This tyre goes on the driven wheels of a 1.6 kg tabletop robot, which stands on two of them and two rigid ball castors. Four supports on a table that isn't flat leave one hanging, so the tyre has to give.

- Wheel: bed 36 mm in diameter and 8 mm wide, between two flanges of 38 mm, each 1 mm thick. The outer flange has six evenly spaced notches, 5.2 mm wide.
- The axle is 20 mm above the table.
- Each tyre carries 3 N. With the table warped by 0.5 mm, both must still press on it with at least 1 N.
- Drive torque: 0.045 N m rated, 0.17 N m at stall. The tyre may not creep round the wheel.
- It's fitted by hand, without adhesive, and runs on clean indoor tables.
- 40,000 a year.

A solid ring this thin would hardly sink under 3 N. The section is therefore an arch: two beads, 1 mm wide, rest on the wheel, and the crown between them spans a hollow 0.9 mm deep. In natural rubber of 50 Shore A I expect it to sink about 0.5 mm under its load; that needs a test.

The bore is 34.6 mm, so it stretches by 1.4 mm, or 4%, onto the bed and stays put without glue. The outside is 40 mm as moulded; what the stretch adds is about what the load takes away. The shoulders fall 1 mm from a crown 2.4 mm wide, and 24 shallow grooves cross the tread.

Six lugs, 5 mm wide and 0.8 mm high, lie in the flange's notches. At stall they share 0.17 / 0.018 = 9.4 N, about 1.6 N each. The tyre is pressed in a mould and stripped off its core, which soft rubber allows despite the hollow.

The model, in build123d:

```python
"""Tyre. Rubber of 50 Shore A, as moulded: an arch on two beads.

The axle is the z axis, which points out of the robot. z = 0 is the front of the gear motor, 40 mm from the robot's middle; the tyre lies from z = 6.5 to 14.5, and its lugs stand on the outer side.
"""

from build123d import *

AXLE = 20
TRACK = 101
WHEEL_D, TYRE_W, RIM_D, RIM_FLANGE, TYRE_STRETCH = 2 * AXLE, 8, 36, 1, 1.4
TYRE_CROWN, TYRE_SHOULDER, TYRE_BEAD, TYRE_HOLLOW, TREADS, TREAD = 2.4, 1, 1, 0.9, 24, 0.4
DOGS, DOG_W, DOG_PLAY = 6, 5, 0.2  # lugs on the tyre's side, in notches of the outer flange
MOTOR_X = 40


def turned(profile, mode=Mode.ADD):
    """A profile of (radius, z), revolved."""
    with BuildSketch(Plane.XZ) as section:
        with BuildLine():
            Polyline(*profile, close=True)
        make_face()
    revolve(section.sketch, axis=Axis.Z, mode=mode)


WHEEL_FOOT = (TRACK - TYRE_W) / 2 - RIM_FLANGE - MOTOR_X
TYRE_SIDES = (WHEEL_FOOT + RIM_FLANGE, WHEEL_FOOT + RIM_FLANGE + TYRE_W)

bore, tread, (near, far) = (RIM_D - TYRE_STRETCH) / 2, WHEEL_D / 2, TYRE_SIDES
crown = [(near + far + side * TYRE_CROWN) / 2 for side in (-1, 1)]
with BuildPart() as tyre:
    turned([(bore, near), (tread - TYRE_SHOULDER, near), (tread, crown[0]), (tread, crown[1]), (tread - TYRE_SHOULDER, far), (bore, far),
            (bore, far - TYRE_BEAD), (bore + TYRE_HOLLOW, crown[1]), (bore + TYRE_HOLLOW, crown[0]), (bore, near + TYRE_BEAD)])
    with BuildSketch(Plane.XY.offset(near)):
        with PolarLocations(tread, TREADS, start_angle=180 / TREADS):
            Circle(TREAD)
    extrude(amount=TYRE_W, mode=Mode.SUBTRACT)
    with BuildSketch(Plane.XY.offset(far)):
        with PolarLocations(RIM_D / 2, DOGS, start_angle=180 / DOGS):
            Rectangle(DOG_W, DOG_W)
        Circle(tread - TYRE_SHOULDER - TREAD, mode=Mode.INTERSECT)
        Circle(bore, mode=Mode.SUBTRACT)
    extrude(amount=RIM_FLANGE - DOG_PLAY)

result = tyre.part
```
